We need the long member of a picking robot's forearm, the fastest link in the machine, so every gram counts.

- It holds two hinge bosses of 6061 aluminium, each 38 mm in diameter and 72 mm long. Their axes are parallel and 660 mm apart; the member meets both at mid-length.
- Push and pull along it: 500 N, reversing about 24 million times a year.
- A hand may push the gripper sideways: 150 N at the lower boss, parallel to the hinge axes, with the upper boss held.
- Another link swings alongside, so stay within 36 mm either side of the middle plane.
- Dry hall, painted. 120 a year.

Along its length the load is small: 500 N on 301 mm² is under 2 MPa. The sideways push decides the section. It gives 150 x 641 = 96 N m at the upper boss, and a 34.925 mm tube with a 3 mm wall takes that at 43 MPa.

Stock 6061 tube suits the bosses, since the same alloy welds to them, and this piece weighs only about 0.5 kg. It is sawn to length. Both ends are then coped to the bosses' 38 mm curve in one set-up, which keeps the two hinge axes parallel. The thin tips of the copes are cut off square, 10 mm from each axis.

A 3 mm hole lets hot air out while the second end is welded. It sits 50 mm from the lower hinge, where the sideways push bends the tube least.

CAD program (build123d, mm):

```python
"""Forearm tube."""

from build123d import *

FORE = 660  # from the upper hinge's axis, at x = 0, to the lower one's
TUBE_D = 34.925  # 1 3/8 in tube
FORE_WALL = 3
COPE_TIP, VENT_D, VENT_AT = 10, 3, 50  # the vent lets the welded tube breathe
BOSS_D = 38


def rod(d, z0, z1, mode=Mode.ADD):
    with Locations((0, 0, (z0 + z1) / 2)):
        Cylinder(d / 2, abs(z1 - z0), mode=mode)


def bore(d, z0, z1):
    rod(d, z0, z1, Mode.SUBTRACT)


def on(points, z=0, turn=Rot()):
    return Locations(*[Pos(x, y, z) * turn for x, y in points])


with BuildPart() as tube:
    with BuildSketch(Plane.YZ.offset(COPE_TIP)):
        Circle(TUBE_D / 2)
        Circle(TUBE_D / 2 - FORE_WALL, mode=Mode.SUBTRACT)
    extrude(amount=FORE - 2 * COPE_TIP)
    with on([(0, 0), (FORE, 0)]):
        Cylinder(BOSS_D / 2, BOSS_D, mode=Mode.SUBTRACT)  # coped to the bosses
    with Locations((FORE - VENT_AT, 0, 0)):
        bore(VENT_D, 0, TUBE_D / 2)

result = tube.part
```
